This is the underside of a toy space station, and it carries everything else. Datum: the floor under the hull's middle, nose to -y, z up, mm.

- Upper shell: meets at z 28, on a circle of 105 diameter with a spine from y -55 to 54.8. Its four 2.6 pins, at (±30, -28) and (±11, 45), reach 3.4 below z 24.9.
- Battery case: open downward, rim at z 13, room 22.4 x 49.9 about (0, 7). Its ears sit at z 23.5 over (±18.5, 7), with 5.4 bores and ST2.2 screws.
- Hatch cover: 24.6 wide, y -19 to 34.6, with a rear tongue and a captive ST2.2 x 12 screw at y -25.6, its shank waisted to 1.5 for 6.8 under the head.
- Tail connector: 7.8 x 3.6, flange 10.6 x 5.6 x 1.2 at y 52.2, z 28.
- Trim pegs at z 28, along y: 3.6 at x 0; 2.6 at x ±17.5 and ±28.5.
- Three 9 x 3 wheels, 2 mm axles, at (0, -36.7) and (±31.7, 19.5).
- Closing push 60 N. 100,000 a year.

So many neighbours, all fitted by hand, call for one injection moulding, in ABS with 1.4 mm walls. The dish and keel form the skin, and the keel's floor lies 10.2 mm up.

Four sockets take the upper shell's pins. Each hole clears its pin by 0.1 mm and grips only on three crush ribs, which keeps the closing push low. These pins also centre the other shell. A lip stands 1.5 mm above the seam along each side, 0.2 mm clear of that shell's wall, and only keeps the wall from being pushed in. Higher tabs at the nose carry the trim pegs' holes, so trim is held by this shell alone.

Two 5.2 mm posts with 1.7 mm pilot holes locate and hold the battery case. A frame round the hatch backs the cover.

Each wheel hangs between two lugs that end 2 mm above the floor. The 2 mm axle snaps through a 1.7 mm mouth, and a slit above the seat lets the jaws spring. Side cores form the axle seats and trim holes.

The model, in build123d:

```python
"""Lower shell."""

from functools import cache
from math import cos, radians, sin, tan
from build123d import *

WALL = 1.4
DRAFT, RIB_DRAFT = 1.0, 0.6
RELIEF = 0.45  # the dish's raised plates stand 0.7 of this high
BLEND = 0.8  # the corners of the pad on the tail wall are rounded to 1.5 times this
PEG_PLAY, CRUSH = 0.1, 0.1  # a peg's hole is this much wider than the peg, and this much narrower over its three crush ribs
CRUSH_L, CRUSH_W, CRUSH_FLANK = 1.2, 0.15, 15  # the ribs' crests, which alone grip: a peg goes in with about 15 N
PLAY = 0.2
LEAD_IN = 0.4
LAND = 3  # the length over which a peg is guided, without draft
RIB = 1.0
SEAM = 28
HULL_R = 52.5
DOME_RIM = [(HULL_R, SEAM), (52.4, 31.2)]
DOME = [(50.2, 33.8), (49.3, 36.6), (47, 39.8), (43.5, 42.3), (37, 44.5), (26, 45.5)]
DISH_RIM = [(HULL_R, SEAM)]
DISH = [(52.4, 24.6), (51.4, 20.8), (48.4, 16.8), (44, 14.1), (37, 12.2), (26, 11.4)]
DISH_PLATES = [(42, 48.5, -66, -22, -68, -18), (42, 48.5, -12, 26, -14, 22), (42, 48.5, 32, 58, 28, 62),
               (48, 49.8, -54, -37, -51, -39), (48, 49.8, -10, 20, -8, 18), (48, 49.8, 37, 56, 39, 54)]
NOSE_Y, TAIL_Y = -55, 54.8
NOSE_HALF, TAIL_HALF = 12.5, 18.8
SIDE_DRAFT = 1.5
SPINE = [(NOSE_Y, SEAM), (-54.5, 35), (-50.6, 41.8), (-43.5, 47.2), (-35, 51.2), (-22, 54.6), (-8, 56.1), (12, 56.3), (31, 55.4),
         (49.6, 53.8), (53.6, 46.6), (TAIL_Y, SEAM)]
SPINE_CURVE = (1, 10)  # these points lie on one curve
SPINE_BEVEL = (3.0, [0.7, 0.7, 1.0, 1.2, 1.5, 1.7, 1.7, 1.7, 1.6, 1.0, 0.5, 0.4])
KEEL_Z = 10.2
KEEL = [(NOSE_Y, SEAM), (-54.5, 14.2), (-53.4, 12.6), (-44, 10.9), (-33, KEEL_Z), (38, KEEL_Z), (52.6, 12.9), (TAIL_Y, SEAM)]
KEEL_BEVEL, KEEL_CORNER = (1.0, [0.7] * 7 + [0.4]), 1.5
BEZEL_HALF = 7.1
BEZEL_DOWN = 3.6
BEZEL_Y = 56.2
LIP_R, LIP_H, LIP_ROOT_Z = 50.9, 1.5, 18
LIP_ARC = (-37, 40)
POST_PIN_D = 2.6
POST_D = 5.2
POST_Z = 24.9
POST_FLOOR_Z = 15
SOCKET_H = 16
POSTS = [(30, -28), (11, 45)]
CASE_POST, CASE_POST_Z = (18.5, 7), 23.5
TRIM_PEG_D, TRIM_PEG_X, TRIM_PEG_L = 2.6, (17.5, 28.5), 4
TAB_W, TAB_R, TAB_H = 5.6, 48.7, 2.7
BUTTON_PEG_D = 3.6
BUTTON_TAB_W = 7
BUTTON_TAB_T = 2.4
WHEEL_D = 9
NOSE_WHEEL, REAR_WHEEL = (0, -36.7), (31.7, 19.5)
AXLE_D, AXLE_L, AXLE_MOUTH = 2, 8.4, 1.7
FORK_GAP, FORK_T, FORK_W, FORK_FOOT = 3.6, 1.2, 8, 2
FORK_BOSS_T, FORK_BOSS_W = 2.1, 5.4
FORK_SLIT = (1.3, 5.6)  # lets the jaws spring
PLUG_W = 7.8
PLUG_H = 3.6
PORT_FLANGE, PORT_FLANGE_Y, PORT_GUSSET = (10.6, 5.6, 1.2), 52.2, 3.5
CASE_Z, CASE_Y = KEEL_Z + 2 * WALL, CASE_POST[1]
CASE_ROOM = (22.4, 49.9, CASE_POST_Z - CASE_Z)
COVER_HALF, COVER_Y = 12.3, (-19, 34.6)
TONGUE_W = 4.6
TONGUE_L = 2
COVER_CORNER = 1.5
SCREW_D = 2.2
SCREW_PILOT = 1.7
SCREW_Y = -25.6
SCREW_L = 12
WAIST_L = 6.8
CUP_D = 7.2
CUP_DEPTH = 1.9
CUP_FLOOR = 1.2
UP = (Align.CENTER, Align.CENTER, Align.MIN)
WHEEL_PLACES = [NOSE_WHEEL, REAR_WHEEL, (-REAR_WHEEL[0], REAR_WHEEL[1])]


def lean(height, angle=DRAFT):
    return height * tan(radians(angle))


def polar(radius, angle, centre=(0, 0)):
    return (centre[0] + radius * cos(radians(angle)), centre[1] + radius * sin(radians(angle)))


def both_sides(places):
    return [(side * x, *rest) for x, *rest in places for side in (1, -1)]


def shifted(points, by):
    """The same line of points, moved to its left by one distance, or by one for each point."""
    line = [Vector(*p) for p in points]
    normals = [Vector(a.Y - b.Y, b.X - a.X).normalized() for a, b in zip(line, line[1:])]
    mitres = [(a + b) / (1 + a.dot(b)) for a, b in zip([normals[0], *normals], [*normals, normals[-1]])]
    distances = by if isinstance(by, list) else [by] * len(line)
    return [tuple(p + m * d)[:2] for p, m, d in zip(line, mitres, distances)]


def prism(outline, plane, amount, taper=0, both=False, soft=(), radius=0):
    """soft: the corners of the outline that are rounded."""
    with BuildPart() as body:
        with BuildSketch(plane) as face:
            with BuildLine():
                Polyline(*outline, close=True)
            make_face()
            if soft:
                fillet([face.vertices().sort_by_distance(corner)[0] for corner in soft], radius)
        extrude(amount=amount, dir=plane.z_dir, taper=taper, both=both)
    return body.part


def rod(start, way, diameter, length, end_diameter=None, lead_in=0):
    """A round peg, post or core pin."""
    end_r = (end_diameter or diameter) / 2
    tip = [(end_r, length - lead_in), (end_r - lead_in, length)] if lead_in else [(end_r, length)]
    with BuildPart() as body:
        with BuildSketch(Plane.XZ):
            Polygon((0, 0), (diameter / 2, 0), *tip, (0, length), align=None)
        revolve(axis=Axis.Z)
    return Plane(start, z_dir=way) * body.part


def crush_hole(mouth, way, peg_d, length, ribs):
    """A hole that clears its peg, with three narrow ribs between two depths, whose crests the peg crushes."""
    crest, root = CRUSH_W / 2, CRUSH_W / 2 + lean(LEAD_IN, CRUSH_FLANK)
    with BuildPart() as body:
        Cylinder((peg_d + PEG_PLAY) / 2, length, align=UP, rotation=(0, 0, 60))
        with BuildSketch(Plane.XY.offset(ribs[0])):
            with PolarLocations((peg_d - CRUSH - PEG_PLAY) / 2, 3):
                Polygon((0, crest), (0, -crest), (LEAD_IN, -root), (LEAD_IN, root), align=None)
            Circle((peg_d - CRUSH) / 2, mode=Mode.SUBTRACT)
        extrude(amount=ribs[1] - ribs[0], mode=Mode.SUBTRACT)
    return Plane(mouth, z_dir=way) * body.part


def bore(mouth, way, peg_d, depth):
    """A blind hole for a peg: lead-in, a plain length that guides it, crush ribs, then cored on with draft."""
    land, core_d = LEAD_IN + LAND + PLAY, peg_d - CRUSH - 0.1
    with BuildPart() as body:
        add(crush_hole((0, 0, 0), (0, 0, 1), peg_d, land, (LAND - CRUSH_L, land)))
        add(rod((0, 0, 0), (0, 0, 1), peg_d + 2 * LEAD_IN, LEAD_IN + CRUSH, core_d))
        add(rod((0, 0, land), (0, 0, 1), core_d, depth - land, core_d - 2 * lean(depth - land, 1.5)))
    return Plane(mouth, z_dir=way) * body.part


def block(centre, width, length, height, taper=DRAFT):
    """A drafted block that grows from the middle of its base, downward if its height is negative."""
    with BuildPart() as body:
        with BuildSketch(Plane.XY.offset(centre[2])):
            with Locations(centre[:2]):
                Rectangle(width, length)
        with BuildSketch(Plane.XY.offset(centre[2] + height)):
            with Locations(centre[:2]):
                Rectangle(width - 2 * lean(abs(height), taper), length - 2 * lean(abs(height), taper))
        loft()
    return body.part


@cache
def saucer(side, inset=0):
    """The dome (side 1) or the dish (side -1). An inset body reaches past the seam."""
    rim, curve = (DOME_RIM, DOME) if side > 0 else (DISH_RIM, DISH)
    points = shifted(rim + curve + [(0, curve[-1][1])], side * inset)
    base = SEAM - side * (inset > 0)
    with BuildPart() as body:
        with BuildSketch(Plane.XZ):
            with BuildLine():
                Polyline(points[-2], (0, points[-1][1]), (0, base), (points[0][0], base), *points[1:len(rim) + 1])
                Spline(*points[len(rim):-1])
            make_face()
        revolve(axis=Axis.Z)
    return body.part.rotate(Axis.Z, 90)


def half_width(y, z):
    """Spine and keel widen toward the tail and lean in from the seam."""
    return NOSE_HALF + (TAIL_HALF - NOSE_HALF) * (y - NOSE_Y) / (TAIL_Y - NOSE_Y) - lean(abs(z - SEAM), SIDE_DRAFT)


def spine_section(side, inset, hand, edge, bevelled=True):
    """The side view of spine or keel, on a flank (edge) or at the inner edge of its bevel."""
    profile, (bevel, drops) = (SPINE, SPINE_BEVEL) if side > 0 else (KEEL, KEEL_BEVEL)
    base = SEAM - side * (inset > 0)
    points = shifted(profile, [-side * (inset + drop * edge * bevelled) for drop in drops])
    points[0], points[-1] = (points[0][0], base), (points[-1][0], base)
    flank = lambda y, z: half_width(y, SEAM) - lean(side * (z - SEAM), SIDE_DRAFT) - inset - bevel * (not edge)
    points = [(hand * flank(y, z), y, z) for y, z in points]
    with BuildLine() as outline:
        if side > 0:
            first, last = SPINE_CURVE
            Spline(*points[first:last])
            Polyline(*points[last - 1:], *points[:first + 1])
        else:
            Polyline(*points, close=True)
    return Face(outline.wire())


@cache
def spine(side, inset=0):
    """The spine (side 1) or the keel's inside (side -1): its side view, lofted across through the bevels."""
    sections = [spine_section(side, inset, hand, edge) for hand, edge in ((-1, True), (-1, False), (1, False), (1, True))]
    with BuildPart() as body:
        loft(sections, ruled=True)
    return body.part


def keel():
    """The keel's outside, rounded on every edge below the seam."""
    flanks = [spine_section(-1, 0, hand, True, bevelled=False) for hand in (-1, 1)]
    with BuildPart() as body:
        loft(flanks, ruled=True)
        fillet([edge for edge in body.edges() if edge.center().Z < SEAM - 1], KEEL_CORNER)
    return body.part


def plates(sectors, outlines, z):
    """Cookie cutters for the raised plates, on both sides."""
    with BuildPart() as body:
        with BuildSketch(Plane.XY.offset(z)):
            for inner, outer, a0, a1, b0, b1 in sectors:
                with BuildLine():
                    ThreePointArc(polar(inner, a0), polar(inner, (a0 + a1) / 2), polar(inner, a1))
                    Line(polar(inner, a1), polar(outer, b1))
                    ThreePointArc(polar(outer, b1), polar(outer, (b0 + b1) / 2), polar(outer, b0))
                    Line(polar(outer, b0), polar(inner, a0))
                make_face()
            for outline in outlines:
                with BuildLine():
                    Polyline(*outline, close=True)
                make_face()
            mirror(about=Plane.YZ)
        extrude(amount=SEAM, dir=(0, 0, 1))
    return body.part


def mirrored(body):
    return [body, body.mirror(Plane.YZ)]


def tail_block(outline, face_y):
    """A pad on the tail wall, with draft on its face."""
    side = 1 if max(z for _, z in outline) > SEAM else -1
    with BuildPart() as body:
        corners = [(-x, z) for x, z in outline]
        add(prism(corners, Plane((0, TAIL_Y - 1.2, 0), x_dir=(-1, 0, 0), z_dir=(0, 1, 0)), 4, soft=corners[2:], radius=1.5 * BLEND))
        split(bisect_by=Plane((0, face_y, SEAM), z_dir=(0, -cos(radians(3)), -side * sin(radians(3)))))
    return body.part


def bezel(height):
    top = BEZEL_HALF - lean(abs(height), 4)
    return tail_block([(-BEZEL_HALF - 0.1, SEAM), (BEZEL_HALF + 0.1, SEAM), (top, SEAM + height), (-top, SEAM + height)], BEZEL_Y)


def port_notch(side):
    return block((0, TAIL_Y, SEAM), PLUG_W + PLAY + 0.1, 10, side * (PLUG_H + PLAY) / 2)


def trim_hole(x, y, peg_d, outside):
    """The hole of a trim peg, from some way outside the hull; its ribs lie in the tab behind the wall."""
    length = outside + TRIM_PEG_L + LAND
    return crush_hole((x, y - outside, SEAM), (0, 1, 0), peg_d, length, (outside + TRIM_PEG_L - CRUSH_L, length))


def trim_pegs():
    """Where each peg of the nose trim crosses the hull: x, y of the outer face, diameter."""
    bars = [(x, -(HULL_R ** 2 - x ** 2) ** 0.5, TRIM_PEG_D) for x in TRIM_PEG_X]
    return [(0, NOSE_Y, BUTTON_PEG_D), *both_sides(bars)]


def axle_keyhole():
    """The seat of a stub axle, with the narrow mouth that it snaps through."""
    axle_z = WHEEL_D / 2
    mouth = [(AXLE_MOUTH / 2, axle_z), (AXLE_MOUTH / 2, axle_z - 1), (AXLE_D / 2 + LEAD_IN, FORK_FOOT - PLAY)]
    with BuildPart() as keyhole:
        with BuildSketch(Plane.YZ):
            with Locations((0, axle_z)):
                Circle((AXLE_D + PLAY) / 2)
            Polygon(*mouth[::-1], *[(-y, z) for y, z in mouth], align=None)
        extrude(amount=AXLE_L / 2 + 1, both=True)
    return keyhole.part


def fork_cheek():
    """One of the two sprung lugs that take a wheel's stub axle."""
    axle_z, top = WHEEL_D / 2, DISH[3][1] + 1
    with BuildPart() as cheek:
        for thick, wide, foot in ((FORK_T, FORK_W, FORK_FOOT), (FORK_BOSS_T, FORK_BOSS_W, FORK_FOOT + 0.3)):
            with BuildPart() as lug:
                add(block((FORK_GAP / 2 + thick / 2, 0, foot), thick, wide, top - foot, -RIB_DRAFT))
                fillet(lug.edges().filter_by(Axis.X).group_by(Axis.Z)[0], wide / 3)
        add(axle_keyhole(), mode=Mode.SUBTRACT)
        add(block((2, 0, axle_z), 8, *FORK_SLIT), mode=Mode.SUBTRACT)
    return cheek.part


def cover_outline(grow, z, height):
    with BuildPart() as body:
        with BuildSketch(Plane.XY.offset(z)):
            with Locations((0, sum(COVER_Y) / 2)):
                RectangleRounded(2 * (COVER_HALF + grow), COVER_Y[1] - COVER_Y[0] + 2 * grow, COVER_CORNER + grow)
            with Locations((0, SCREW_Y + 3)):
                SlotCenterToCenter(6, CUP_D + 2 * grow, rotation=90)
        extrude(amount=height)
    return body.part


@cache
def lower_room(inset):
    with BuildPart() as room:
        add([saucer(-1, inset), spine(-1, inset)])
    return room.part


def lip_section(inner, height):
    """A rim that grows out of the dish's wall and stands inside the upper shell."""
    top, wall_r = SEAM + height, LIP_R + WALL / 2
    return [(inner - lean(top - LIP_ROOT_Z), LIP_ROOT_Z), (wall_r - PLAY, DISH[1][1] + 0.5), (wall_r, SEAM), (LIP_R, SEAM), (LIP_R - 0.1, top), (inner, top)]


def tongue_slot():
    return block((0, COVER_Y[1] + 0.5, KEEL_Z + WALL), TONGUE_W + 3 * PLAY, 3 * TONGUE_L + 1.4, 2, 0)


with BuildPart() as skin:
    add(saucer(-1))
    add(saucer(-1, -RELIEF * 0.7) & plates(DISH_PLATES, [], -5))
    add(keel())
    add(bezel(-BEZEL_DOWN))
    for x, y in WHEEL_PLACES:
        with Locations((x, y, 0)):
            add(mirrored(fork_cheek()))

# lip, sockets, tabs and the frame of the battery hatch
with BuildPart() as fittings:
    for x, y in both_sides(POSTS):
        add(rod((x, y, POST_Z), (0, 0, -1), POST_D, SOCKET_H, POST_D + 2 * lean(SOCKET_H, RIB_DRAFT)))
    for x, y in both_sides([CASE_POST]):
        add(rod((x, y, CASE_POST_Z - SOCKET_H), (0, 0, 1), POST_D + 2 * lean(SOCKET_H, RIB_DRAFT), SOCKET_H, POST_D, LEAD_IN))
    add(block((0, CASE_Y + 0.5, KEEL_Z), 2 * COVER_HALF + 2 * WALL + 0.2, COVER_Y[1] - COVER_Y[0] + 3 * WALL, CASE_Z - KEEL_Z))
    add(rod((0, SCREW_Y, KEEL_Z), (0, 0, 1), CUP_D + 2 * WALL + 0.6, CUP_DEPTH + CUP_FLOOR + WALL, CUP_D + 2 * WALL + 0.2))
    add(rod((0, SCREW_Y, KEEL_Z), (0, 0, 1), 2.5 * SCREW_D, CUP_DEPTH + SCREW_L + 1, 2.2 * SCREW_D))
    rib_y = PORT_FLANGE_Y - PORT_FLANGE[2] / 2 - PLAY - WALL / 2
    add(block((0, rib_y, SEAM), PORT_FLANGE[0] + 2, WALL, KEEL_Z - SEAM, -RIB_DRAFT))
    for x, y in both_sides([(PORT_FLANGE[0] / 2, rib_y - PORT_GUSSET / 2)]):
        add(block((x, y, SEAM - 1), RIB, PORT_GUSSET, KEEL_Z - SEAM, -RIB_DRAFT))

with BuildPart() as rim:
    with BuildSketch(Plane.XZ):
        Polygon(*lip_section(LIP_R - RIB, LIP_H), align=None)
    revolve(axis=Axis.Z, revolution_arc=LIP_ARC[1] - LIP_ARC[0])
with BuildPart() as tabs:
    with BuildSketch(Plane.XZ):
        Polygon(*lip_section(TAB_R, TAB_H), align=None)
    revolve(axis=Axis.Z)
    with BuildPart(mode=Mode.INTERSECT):
        for x, y, _ in trim_pegs()[1:]:
            add(block((x, y, LIP_ROOT_Z - 1), TAB_W + 0.5, 3 * TAB_W, SEAM - LIP_ROOT_Z + TAB_H + 2))

with BuildPart() as shell:
    add(skin.part)
    add(lower_room(WALL) - fittings.part, mode=Mode.SUBTRACT)
    add(mirrored(rim.part.rotate(Axis.Z, LIP_ARC[0])))
    add(tabs.part)
    tab_y = NOSE_Y + WALL + PLAY
    add(block((0, tab_y + 0.6, SEAM), BUTTON_TAB_W, BUTTON_TAB_T + 1.2, KEEL[1][1] - 0.6 - SEAM, -RIB_DRAFT) & lower_room(WALL / 2))
    add(block((0, tab_y + BUTTON_TAB_T / 2, SEAM), BUTTON_TAB_W, BUTTON_TAB_T, BUTTON_PEG_D / 2 + WALL))
    for x, y, d in trim_pegs():
        add(trim_hole(x, y, d, LAND), mode=Mode.SUBTRACT)
    for x, y in both_sides(POSTS):
        add(bore((x, y, POST_Z), (0, 0, -1), POST_PIN_D, POST_Z - POST_FLOOR_Z), mode=Mode.SUBTRACT)
    for x, y in both_sides([CASE_POST]):
        add(rod((x, y, CASE_POST_Z), (0, 0, -1), SCREW_PILOT, CASE_POST_Z - POST_FLOOR_Z), mode=Mode.SUBTRACT)
        add(rod((x, y, CASE_POST_Z), (0, 0, -1), SCREW_D + PLAY, LEAD_IN, SCREW_PILOT - 0.1), mode=Mode.SUBTRACT)
    add(port_notch(-1), mode=Mode.SUBTRACT)
    add(block((0, rib_y, SEAM), PLUG_W + PLAY + 0.1, 3, -(PLUG_H + PLAY) / 2), mode=Mode.SUBTRACT)
    add(cover_outline(PLAY, KEEL_Z - 1, 1 + WALL), mode=Mode.SUBTRACT)
    add(block((0, CASE_Y, KEEL_Z), CASE_ROOM[0], CASE_ROOM[1], 3, 0), mode=Mode.SUBTRACT)
    add(tongue_slot(), mode=Mode.SUBTRACT)
    add(rod((0, SCREW_Y, KEEL_Z), (0, 0, 1), CUP_D + 2 * PLAY - 0.1, CUP_DEPTH + CUP_FLOOR), mode=Mode.SUBTRACT)
    # the screw's thread leaves the boss and rests in this counterbore before it reaches the cover
    add(rod((0, SCREW_Y, KEEL_Z), (0, 0, 1), SCREW_D + 3 * PLAY, CUP_DEPTH + WAIST_L + PLAY, SCREW_D + 2 * PLAY, LEAD_IN), mode=Mode.SUBTRACT)
    add(rod((0, SCREW_Y, KEEL_Z), (0, 0, 1), SCREW_PILOT, CUP_DEPTH + SCREW_L + 2), mode=Mode.SUBTRACT)

result = shell.part
```
